We need a piece that keeps wheels and other parts at their places along a cross axle. The axle is 4.75 mm across its round rib tips, with ribs 1.8 mm thick. Take the piece's middle on the axle as datum: the neighbours' faces lie 4.1 mm to each side. On some axles one neighbour is a fixed ABS beam with a 6.1 mm counterbore round the axle, and the axle turns in it at up to 280 rpm. The piece must not dip into that counterbore. Around it, 8.6 mm across is free. A wheel pushes it sideways with about 1 N when the toy turns. A child pushes it on and pulls it off by hand, with 50 N at most. It is used in dry rooms. 800,000 a year in this colour.

The end may rub on a turning axle's fixed neighbour, so I take acetal, which slides well on ABS, and mould it. The bush is 7.8 mm long in the 8.2 mm gap. Its rims are 7.4 mm across, wider than the 6.1 mm counterbore, so it bears on the beam's face.

Between two 1.3 mm rims the waist is 6.5 mm across, which gives fingertips an edge to pull on. The cross hole is 4.77 mm across, an easy slide, except for a ramped land 0.8 mm long in the middle. There it is 4.72 mm and pinches the rib tips by 0.03 mm. A short land keeps the push within a child's strength.

A 3 x 1.3 mm window opens each side of the waist. The windows take away most of the land at two of the four ribs, so the other two do most of the gripping. Lead-ins at both ends let it go on either way round.

The part in CadQuery (millimetres):

```python
"""Bush."""

import math
import cadquery as cq

U = 8
WIDE = 7.4
LEAD_IN = 5
AXLE, RIB, RIB_ROOT = 4.75, 1.8, 0.4
GRIP, GRIP_LAND = 0.03, 0.8  # a cross hole pinches its axle by so much, at the ribs' tips only, and a straight one over so short a land
CROSS_PLAY = 0.02  # everywhere else it is so much wider than its axle, so that a child can push the axle in and pull it out
PLAY = 0.1  # the bush is so much shorter than U at each end
BUSH_WAIST, BUSH_RIM, BUSH_WINDOW = 6.5, 1.3, (3, 1.3)
DRAFT = 1


def cross(flanks=0.0):
    """A hole's section that is so much wider than an axle across the ribs' flanks, with the tips left long."""
    a, b = (AXLE + 1) / 2, (RIB + flanks) / 2
    points = [
        (a, -b), (a, b), (b, b), (b, a), (-b, a), (-b, b),
        (-a, b), (-a, -b), (-b, -b), (-b, -a), (b, -a), (b, -b), (a, -b),
    ]
    roots = cq.selectors.BoxSelector((-b - 0.1, -b - 0.1, -1), (b + 0.1, b + 0.1, 1))
    return cq.Sketch().polygon(points).vertices(roots).fillet(RIB_ROOT - flanks / 2)


def cross_socket(length, mouth=1):
    """A straight cross along x in which an axle slides, with a lead-in at each end and a ramped land in the middle."""
    end = length / 2
    slope = math.tan(math.radians(LEAD_IN))
    flare = mouth * slope
    tight, loose = (AXLE - GRIP) / 2, (AXLE + CROSS_PLAY) / 2
    crest = GRIP_LAND / 2
    foot = crest + (loose - tight) / slope

    straight = (
        cq.Workplane("YZ")
        .placeSketch(cross(CROSS_PLAY))
        .extrude(end - mouth, both=True)
    )
    lead_in = (
        cq.Workplane("YZ", origin=(-end, 0, 0))
        .placeSketch(cross(CROSS_PLAY + 2 * flare))
        .extrude(mouth, taper=LEAD_IN)
    )
    # rounds the ribs' tips
    tips = (
        cq.Workplane("XY")
        .polyline([
            (-end, 0),
            (end, 0),
            (end, loose + flare),
            (end - mouth, loose),
            (foot, loose),
            (crest, tight),
            (-crest, tight),
            (-foot, loose),
            (mouth - end, loose),
            (-end, loose + flare),
        ])
        .close()
        .revolve(360, (0, 0, 0), (1, 0, 0))
    )
    return straight.union(lead_in).union(lead_in.mirror("YZ")).intersect(tips)


def bush(length):
    """A waist between two rims, on a cross hole along x."""
    h, r = length / 2 - PLAY, WIDE / 2
    rim = min(BUSH_RIM, h / 2)
    return (
        cq.Workplane("XY")
        .polyline([
            (-h, 0),
            (h, 0),
            (h, r),
            (h - rim, r),
            (h - rim - 0.2, BUSH_WAIST / 2),
            (rim + 0.2 - h, BUSH_WAIST / 2),
            (rim - h, r),
            (-h, r),
        ])
        .close()
        .revolve(360, (0, 0, 0), (1, 0, 0))
        .cut(cross_socket(length))
    )


length, width = BUSH_WINDOW
# a window in each side of the waist
window = (
    cq.Workplane("XY", origin=(0, 0, -WIDE / 2))
    .rect(length, width)
    .extrude(WIDE / 2, taper=DRAFT)
)

result = bush(U).cut(window).cut(window.mirror("XY"))
```
